Each blade of a drone's propeller folds by hand round a pivot between two hub plates. We need the piece that the blade turns on.

- The plates are 4 mm thick, 12 mm apart, with reamed 10 mm holes.
- Between them lie the blade's root, 10 mm thick with a 10.1 mm steel-lined eye, and a 1 mm plastic washer on each side.
- A disc spring with a 10.2 mm bore lies under the lower plate. It must stay squeezed to 0.75 mm to set the folding friction.
- An M5 screw with 15 mm washers closes the stack. Tightening it must not change the friction.
- At full thrust the blade pulls outward with 4 kN.
- Rain, pesticide and fertiliser reach it. 6,000 a year.

The friction has to be independent of the screw, so the screw must clamp something solid. A plain sleeve does that. Its length is the stack plus the squeezed spring: 4 + 12 + 4 + 0.75 = 20.75 mm. The M5 is drawn tight on the sleeve's ends, and only the spring presses on the blade.

The outside is 9.98 mm, a close sliding fit in the reamed holes, so the sleeve alone takes the blade's pull. Each plate sees 2,000 / (4 x 10) = 50 MPa. The sleeve bends between the plates: 2,000 N x 5.5 mm over 90 mm3 is about 122 MPa. The 5.2 mm bore clears the screw, which carries no shear.

It is turned and parted off from bar in 303 stainless, which cuts freely and needs no coating that would wear off in the pivot.

The part in CadQuery (millimetres):

```python
"""Pivot sleeve."""

import cadquery as cq

HUB_T = 4
WASHER_T = 1
BLADE_ROOT_T = 10


def sleeve(bore, outside, length):
    return cq.Workplane("XY").circle(outside / 2).circle(bore / 2).extrude(length)


HUB_GAP = BLADE_ROOT_T + 2 * WASHER_T
PIVOT_D, BLADE_SPRING = 10, (10.2, 20, 0.75)  # the spring as squeezed: bore, outside, height
PIVOT_SLEEVE = (5.2, PIVOT_D - 0.02, HUB_GAP + 2 * HUB_T + BLADE_SPRING[2])

result = sleeve(*PIVOT_SLEEVE)
```
